An emergency-stop enclosure has to sit on the outer face of a conveyor's side rail, where a hand may strike it with up to 250 N from any side. Taking the middle of the rail's web as datum, the web is 3 mm thick and flat for 61 mm up and down; the enclosure is 72 mm square, and its 6 mm thick base has two 4.5 mm holes 45 mm to each side along the rail. Design the piece that joins the two, for a damp and dusty hall, without piercing the web; 120 are needed a year.

The web is too thin for a good thread and may not be pierced, so the thread goes into a separate pad welded flat on it.

I cut the pad by laser from 6 mm mild steel and tap it M4 at ±45 mm. An M4 x 10 screw through the 6 mm base engages 4 mm, more than five threads, and ends 2 mm short of the web.

At 110 x 72 mm the pad backs the whole enclosure and leaves 10 mm beyond each screw. Its 72 mm height stays within the web's 122 mm flat, clear of the bends, so it lies close for welding. A sideways blow of 250 N some 90 mm out gives 22 N m; across half the height, 36 mm, that is about 310 N a screw, which M4 holds. The corners are rounded by 4 mm, and the pad is painted with the rail.

CAD program (build123d, mm):

```python
"""Stop plate, drawn lying down: its back, on z = 0, goes on the web's outer face; from the web's middle, x runs along the rail and y up."""

from build123d import *

UP, DOWN, LEFT, RIGHT, FRONT, BACK = (Vector(v) for v in ((0, 0, 1), (0, 0, -1), (-1, 0, 0), (1, 0, 0), (0, -1, 0), (0, 1, 0)))
SIDES = (-1, 1)
PLATE_T = 6


def box_points(x0, y0, x1, y1):
    return [(x0, y0), (x1, y0), (x1, y1), (x0, y1)]


STOP_SCREWS = [(s * 45, 0) for s in SIDES]
outline = box_points(-55, -36, 55, 36)
t = PLATE_T
holes = {4: STOP_SCREWS}
corner = 4

with BuildPart() as blank:
    with BuildSketch() as flat:
        Polygon(*outline, align=None)
        if corner:
            fillet(flat.vertices(), corner)
        for d, points in (holes or {}).items():
            with Locations(*points):
                Circle(d / 2, mode=Mode.SUBTRACT)
    extrude(amount=t, dir=UP)

result = blank.part
```
